An instrument rack is cooled by one fan at its back. This panel closes the upper rear bay and carries the fan.

- Bay in the welded tube frame: 486 wide, 647 high. Datum: its centre.
- A tab fills 34 x 34 mm of each corner, with an M5 thread 20 mm in from both edges. Welding may put a thread 1 mm off.
- Fan: 120 mm square, 180 g, axis 200 mm above the datum, four M4 threads on a 105 mm square, air opening 114 mm across. It sits inside, its blades 12 mm behind its front face.
- Mains parts lie behind: a finger (12 mm) must not pass, and the panel is earthed to the frame through its four M5 screws.
- Must not drum or flex when leant on.
- Indoor laboratory; 20 a year.

Sheet 1.2 mm thick, laser-cut and folded, suits twenty a year without tooling, and powder coating protects the DC01 steel indoors. The coating insulates, so a 12 mm circle round each M5 screw's hole is masked on the face: the 9.5 mm heads sit on bare steel there, even 1 mm off centre, and earth the panel.

The face is 483 x 644 mm, 1.5 mm clear of the bay all round. Flat sheet this size would drum, so all four edges fold inward by 14 mm. The folds stop short of the corners and leave flat 36 mm ears, because the tabs fill 34 mm there and the ears must lie on them. The screw holes are 7 mm for M5, which takes up the 1 mm that welding may shift a thread.

The folds stiffen only the edges. A hand's 100 N in the middle would still bow the face by about 3 mm between them, and it could drum. So two upright channels of the same sheet, 30 mm wide, 20 mm deep and 630 mm long, are spot-welded inside every 50 mm, 80 mm to either side of the centre line. They clear the fan by 5 mm and bring the bow down to about 1 mm: each channel, of 3,300 mm⁴, gives 0.4 mm under its 50 N, and the 130 mm of sheet between them another 0.6 mm. Welded before the coating, they share the panel's earth; glue would insulate them, with mains parts behind.

The air passes ten slots 6 mm high, narrower than a finger, with 4 mm webs between. Their lengths step from 60 to 112 mm to follow the fan's round opening. Together they open about 5,500 mm². Four 4.5 mm holes on the 105 mm square take the fan's screws.

A fingertip still enters these slots, and it sets their height. ISO 13857 asks 20 mm between a slot 8 mm high and moving blades, and these turn 13.2 mm behind the face, which would be 6.8 mm too near. For a slot 6 mm high 10 mm is enough, so 3.2 mm is left over.

The part in FreeCAD (millimetres):

```python
"""Fan panel."""

import FreeCAD as App
import Part
from FreeCAD import Vector

TUBE = 40
RACK_W = 566
RACK_TOP = 1494
BASE_Z = 80
BASE_TOP = BASE_Z + TUBE
BAY_W, BAY_H = RACK_W - 2 * TUBE, RACK_TOP - TUBE - BASE_TOP
HALF_BAY_H = (BAY_H - TUBE) / 2
SHEET = 1.2
PANEL_GAP = 1.5
PANEL_LIP = 14
PANEL_EAR = 36
TAB = 34
TAB_HOLE = 20
PANEL_HOLE = 7  # coarse for M5, to take up where the welded tabs fall
FAN_AT, FAN_HOLES = (0, 200), 105
RIB_W, RIB_H, RIB_L, RIB_X = 30, 20, 630, 80
CLEAR = {3: 3.4, 4: 4.5, 5: 5.5, 6: 6.6, 8: 9, 10: 11}


def corners(w, h, centre=(0, 0)):
    """Four points of a rectangle, or two if one side is nil."""
    return sorted({(centre[0] + i * w / 2, centre[1] + j * h / 2) for i in (-1, 1) for j in (-1, 1)})


def slab(w, h, z, r=0, at=((0, 0),)):
    """Rectangles with corner radius r, from z[0] to z[1]."""
    box = Part.makeBox(w, h, z[1] - z[0], Vector(-w / 2, -h / 2, z[0]))
    if r:
        box = box.makeFillet(r, [e for e in box.Edges if e.BoundBox.ZLength > (z[1] - z[0]) / 2])
    return [box.translated(Vector(x, y, 0)) for x, y in at]


def drill(shape, d, z, at=((0, 0),)):
    return shape.cut([Part.makeCylinder(d / 2, z[1] - z[0], Vector(x, y, z[0])) for x, y in at])


def panel_screws(w, h):
    """A low strip hangs on two screws, any other panel on four."""
    return corners(w - 2 * TAB_HOLE, h - 2 * TAB_HOLE) if h > 2 * TAB else corners(w - 2 * TAB_HOLE, 0, (0, TAB_HOLE - h / 2))


def round_top(across, length, z, r):
    """A block along y, its two long top edges rounded."""
    box = Part.makeBox(across, length, z[1] - z[0], Vector(-across / 2, -length / 2, z[0]))
    edges = [e for e in box.Edges if e.BoundBox.YLength > length / 2 and e.CenterOfMass.z > z[1] - 0.01]
    return box.makeFillet(r, edges)


def tray(bay_w, bay_h, t=SHEET):
    """A panel for a bay of the frame: its face at z = 0, four lips folded inward, flat ears for the screws."""
    w, h = bay_w - 2 * PANEL_GAP, bay_h - 2 * PANEL_GAP
    sheet = slab(w, h, (-t, 0), 2)[0]
    sheet = sheet.cut(slab(w - 2 * PANEL_EAR, 6 * t, (-t, 0), at=corners(0, h)))
    sheet = sheet.cut(slab(6 * t, h - 2 * PANEL_EAR, (-t, 0), at=corners(w, 0)))
    for angle, across, along in ((0, w, h), (90, h, w)):
        length = along - 2 * PANEL_EAR - 3 * t
        outside = round_top(across, length, (-PANEL_LIP, 0), 2 * t)
        inside = round_top(across - 2 * t, length, (-PANEL_LIP, -t), t)
        lips = outside.cut(inside).rotated(Vector(0, 0, 0), Vector(0, 0, 1), angle)
        sheet = sheet.fuse(lips).removeSplitter()
    return drill(sheet, PANEL_HOLE, (-t, 0), panel_screws(bay_w, bay_h))


panel = tray(BAY_W, HALF_BAY_H)
for k, length in enumerate((60, 84, 98, 106, 112, 112, 106, 98, 84, 60)):  # 6 high, to keep fingertips off the blades
    panel = panel.cut(slab(length, 6, (-SHEET, 0), 2, [(FAN_AT[0], FAN_AT[1] + 10 * (k - 4.5))]))
panel = drill(panel, CLEAR[4], (-SHEET, 0), corners(FAN_HOLES, FAN_HOLES, FAN_AT))

# Two channels, spot-welded behind the face; their bends are drawn sharp
ribs = corners(2 * RIB_X, 0)
panel = panel.fuse(slab(RIB_W, RIB_L, (-SHEET - RIB_H, -SHEET), at=ribs))
panel = panel.cut(slab(RIB_W - 2 * SHEET, RIB_L, (-SHEET - RIB_H, -2 * SHEET), at=ribs))

result = panel.removeSplitter()
Part.show(result)
```
